Each 1000 µL pipette leaves us with one disposable tip, so 100,000 a year. It alone touches the sample.

Measure down from the tip's mouth. The pipette's cone enters 9 mm. It is 6.8 mm across at its end and widens 0.07 mm per mm; pushing on with 10 to 30 N must seal it. Trade sizes fix the mouth at 7.4 mm, with the same taper for 13 mm, and the collar at 8.8 mm. An ejector ring of 8 mm bore pushes on the rim with up to 30 N. In the rack the tip hangs in a 7.9 mm hole.

The piston sweeps up to 1249 µL, and liquid must never reach the cone. The point has to enter narrow tubes and wells and let go of its last drop. Users need to see the liquid. Tips are autoclaved at 121 °C for 20 minutes.

Capacity sets the length. At 75 mm the tip holds 1280 µL below the cone, more than the 1249 µL that the piston can sweep.

Medical PP is clear enough to show the liquid, sheds water and keeps its shape at 121 °C. It also stretches at the socket. At the mouth the seated cone measures 7.43 mm against 7.4 mm, and that 0.03 mm wedge makes the seal.

The collar is 10 mm tall. Its lower shoulder, 8.4 mm across, rests on the 7.9 mm rack hole, and its 8.8 mm rim gives the ejector ring a 0.4 mm wide landing. Sixteen fine ribs run between them.

The point is one straight cone, 35 mm long, ending at 1.4 mm outside with a 0.8 mm outlet. Walls grow from 0.3 mm there to about 0.6 mm just below the collar. Such thin walls need a core pin centred at the outlet, and the gate sits at the collar's rim.

CAD program (FreeCAD, mm):

```python
"""Tip. Heights run up from its outlet at Z = 0; the mouth, from which the brief measures down, is at Z = 75."""

from math import radians, tan
import FreeCAD as App
import Part
from FreeCAD import Vector

DRAFT = 0.5  # degrees, on the collar's ribs
SLOPE = tan(radians(DRAFT))
TIP_L, TIP_MOUTH, TIP_OUTLET, COLLAR_D, COLLAR_H, COLLAR_RIBS = 75, 7.4, 0.8, 8.8, 10, 16
TIP_BODY = [(0.7, 0), (3.15, 35), (3.5, 44), (3.7, 58), (3.8, 58.2), (3.82, 60), (3.9, 60.2)]  # radius, height; the point is one straight cone
TIP_BORE = [(TIP_OUTLET / 2, 0), (2.8, 35), (3.08, 44)]  # holds 1280 uL under the cone, more than stroke and blow-out sweep
TAPER = 0.07
TAPER_L = 13


def revolved(*points):
    """A round body about Z from its (radius, height) corners."""
    corners = [Vector(x, 0, z) for x, z in points]
    profile = Part.Face(Part.makePolygon(corners + corners[:1]))
    return profile.revolve(Vector(0, 0, 0), Vector(0, 0, 1), 360)


def pin(d, wide, narrow, x=0):
    """A drafted peg or cored hole, d across at height wide."""
    length = abs(narrow - wide)
    return Part.makeCone(d / 2, d / 2 - SLOPE * length, length, Vector(x, 0, wide), Vector(0, 0, narrow - wide))


r, shoulder = COLLAR_D / 2, TIP_L - COLLAR_H
tip = revolved((0, 0), *TIP_BODY, (r - 0.48, shoulder), (r - 0.2, shoulder), (r - 0.15, TIP_L - 1), (r, TIP_L - 0.8), (r, TIP_L), (0, TIP_L))
rib = pin(0.7, TIP_L - 0.5, shoulder + 0.5, r - 0.36)
ribs = [rib.rotated(Vector(0, 0, 0), Vector(0, 0, 1), i * 360 / COLLAR_RIBS) for i in range(COLLAR_RIBS)]
tip = tip.multiFuse(ribs).removeSplitter()
tip = tip.cut(revolved((0, 0), *TIP_BORE, ((TIP_MOUTH - TAPER * TAPER_L) / 2, TIP_L - TAPER_L), (TIP_MOUTH / 2, TIP_L), (0, TIP_L)))

result = tip
Part.show(result)
```
